A bright trim ring for the foot of a mower's LiDAR dome, where it comes through the painted bonnet. Datum is the LiDAR's centre, with z along its own axis, which leans 15° forward, and x toward the tail.

The LiDAR's neck is 51.4 mm across and reaches up to z = 5. Nothing may stand above that, or it blocks the view. The bonnet offers a flat plinth at z = −13, from x = −39 to 38 and up to y = ±40, narrower toward both ends. The neck comes up through an opening in it, 61 mm long and 59 mm wide; water that falls through lands on the sealed chassis and drains away. The ring stays on it for good.

The bonnet moves a little against the LiDAR, which stands on the chassis, so the two must not touch. Rain and hose water will get in and must get out again. No load beyond a wiping hand. 20,000 a year.

It is decoration that has to live with water, so I mould it in ABS, which takes chrome plating well, and bond it to the plinth.

The form is a hollow cap 13 mm high, with a wall of about 2 mm and open below. Its foot is 73 mm long and stays 2 mm inside the plinth's edge. From there the sides close in toward the top, which ends at z = 0, well under the 5 mm limit.

The hole is 52 mm, which leaves 0.3 all round the neck: narrow enough to look closed, but whether bonnet and LiDAR never rub has to be tested. Water still finds that gap. What runs down the neck falls through the plinth's opening. Two notches in the foot, 3 mm high and one on each side toward the nose, drain the plinth beside the opening, but they end about 10 mm short of the front wall, which is the low end of the lean. With these two alone, a puddle up to 1.2 mm deep would stay between the opening and that wall, so a third notch, 10 mm wide and 3 mm high, goes through the middle of the front wall and lets it run off toward the nose.

The model, in CadQuery:

```python
"""LiDAR collar."""

import math
import cadquery as cq

LIDAR_R = 25.5
COLLAR_H = 13
COLLAR_FOOT = [(-37, 21, 6), (10, 40, 10), (36, 29, 9)]
COLLAR_TOP = [(-29, 16, 13), (4, 33, 14), (29, 18, 13)]


def whole(half):
    """A half plan, from nose to tail, closed by its mirror image."""
    return [*half, *[(x, -y, cut) for x, y, cut in reversed(half) if y]]


def outline(corners, z, inset=0.0):
    """A closed outline at height z through corners (x, y, rounding), moved inward by inset."""
    flat = [cq.Vector(x, y, 0) for x, y, _ in corners]
    sense = math.copysign(1, sum(a.cross(b).z for a, b in zip(flat, flat[1:] + flat[:1])))
    points, cuts = [], []
    for k, corner in enumerate(flat):
        before = (corner - flat[k - 1]).normalized()
        after = (flat[(k + 1) % len(flat)] - corner).normalized()
        fold = 1 + before.dot(after)
        moved = corner + cq.Vector(0, 0, sense).cross(before + after) * (inset / fold)
        points.append(cq.Vector(moved.x, moved.y, z))
        cuts.append(max(corners[k][2] - inset * sense * before.cross(after).z / fold, 0.5))
    edges, ends = [], []
    for k, point in enumerate(points):
        legs = [(points[j] - point, cuts[j]) for j in (k - 1, (k + 1) % len(points))]
        ends.append([
            point + leg.normalized() * (cuts[k] * min(1, 0.96 * leg.Length / (cuts[k] + other)))
            for leg, other in legs
        ])
    for k, point in enumerate(points):
        edges.append(cq.Edge.makeBezier([ends[k][0], point, ends[k][1]]))
        edges.append(cq.Edge.makeLine(ends[k][1], ends[(k + 1) % len(points)][0]))
    return cq.Wire.assembleEdges(edges)


def collar_form(inset):
    sections = [
        outline(whole(COLLAR_FOOT), -COLLAR_H - inset, inset),
        outline(whole(COLLAR_FOOT), -COLLAR_H + 4 - inset / 3, inset + 0.08),
        outline(whole(COLLAR_TOP), -inset, inset * 0.7),
    ]
    return cq.Workplane(obj=cq.Solid.makeLoft(sections, ruled=True))


def collar_drains():
    """Notches in the foot: one on each side, and one in the front wall, where the plinth is lowest."""
    foot = cq.Workplane("XY", origin=(0, 0, -COLLAR_H - 1))
    side = (
        foot.rect(26, 8)
        .extrude(4, taper=3)
        .rotate((0, 0, 0), (0, 0, 1), 22)
        .translate((-13, 30.5, 0))
    )
    front = foot.center(-36, 0).rect(6, 10).extrude(4, taper=3)
    return side.mirror("XZ", union=True).union(front)


bore = cq.Workplane("XY", origin=(0, 0, -COLLAR_H)).circle(LIDAR_R + 0.5).extrude(COLLAR_H + 1)

result = collar_form(0).cut(collar_form(2)).cut(bore).cut(collar_drains())
```
